Each wing of a drone needs a long, narrow control flap at its trailing edge, and one design should serve left and right. The cut-out is 860 mm long. From the hinge line, the wing's rear spar is 1.6 mm ahead and the trailing edge 59 mm behind. The wing's flat underside is 8.4 mm below the line, its upper face 9.0 above. The flap swings 20° each way. Four hinges, 130 and 390 mm to each side of the middle, have round 3 mm legs 12 mm long. At mid-length a 3 mm thick metal horn is set in from below, its blade 5.5 to 21.5 mm behind the line. Its rod can pull with 75 N if the servo stalls, and the air twists the flap with up to 0.35 N m. Outdoor use, painted. 240 a year.

I want stiffness in twist without a mould, so this is a solid strip of cedar, planed to a wedge and sawn to 857 mm. That leaves 1.5 mm at each end. At a density of 0.37 it weighs about 170 g.

The wedge is 16.8 mm deep near the hinge and 1.6 at the tail, with a flat underside in line with the wing's. Both ends are square and the horn is in the middle, so the same piece fits either wing.

The nose is bevelled. A square corner, 0.6 mm behind the hinge line and 8.4 from it, would swing 2.3 mm ahead at 20° and hit the spar. Set back to 2 mm, it comes only 1.0 mm ahead.

Hinge legs are glued into 3.1 mm holes, 12.4 mm deep. The horn's slot is 3.25 mm wide and 9.4 deep, which gives its blade a large glued face on each side.

The part in CadQuery (millimetres):

```python
"""Aileron. The hinge line is the Z axis, with the flap's mid-length at the origin; X points aft and Y down."""

import cadquery as cq

BOND = 0.1  # bond line between cut faces
SLOT = 0.25  # play of a tab in its slot
PANEL = 1440
AILERON_FROM, AILERON_CHORD = 580, 59
TAIL_EDGE = 0.8
HORN_BLADE, HORN_THICK = (5.5, 21.5, -1), 3  # from x, to x, the floor of its slot
HINGE_D = 3
HINGE_LEG = 12
END_GAP = 1.5
AILERON_LENGTH = PANEL - AILERON_FROM - 2 * END_GAP
AILERON_HALF_THICK = 8.4
STATIONS = (-390, -130, 130, 390)


def surface_section():
    """The section behind the hinge line, with its nose bevelled for the throw."""
    half, chord, tail = AILERON_HALF_THICK, AILERON_CHORD, AILERON_HALF_THICK - TAIL_EDGE
    return [(0.6, -2), (2, -half), (chord, tail - TAIL_EDGE), (chord, tail + TAIL_EDGE), (2, half), (0.6, 2)]


def horn_slot(z):
    x0, x1, floor = HORN_BLADE
    width = HORN_THICK + SLOT
    return (
        cq.Workplane("XZ", origin=((x0 + x1) / 2, floor, z))
        .slot2D(x1 - x0 + width, width)
        .extrude(-20)
    )


horn_z = 0

hinge_holes = (
    cq.Workplane("YZ")
    .pushPoints([(0, z) for z in STATIONS])
    .circle((HINGE_D + BOND) / 2)
    .extrude(HINGE_LEG + 1)
)

surface = (
    cq.Workplane("XY")
    .workplane(offset=-AILERON_LENGTH / 2)
    .polyline(surface_section())
    .close()
    .extrude(AILERON_LENGTH)
    .cut(hinge_holes)
    .cut(horn_slot(horn_z))
)

result = surface
```
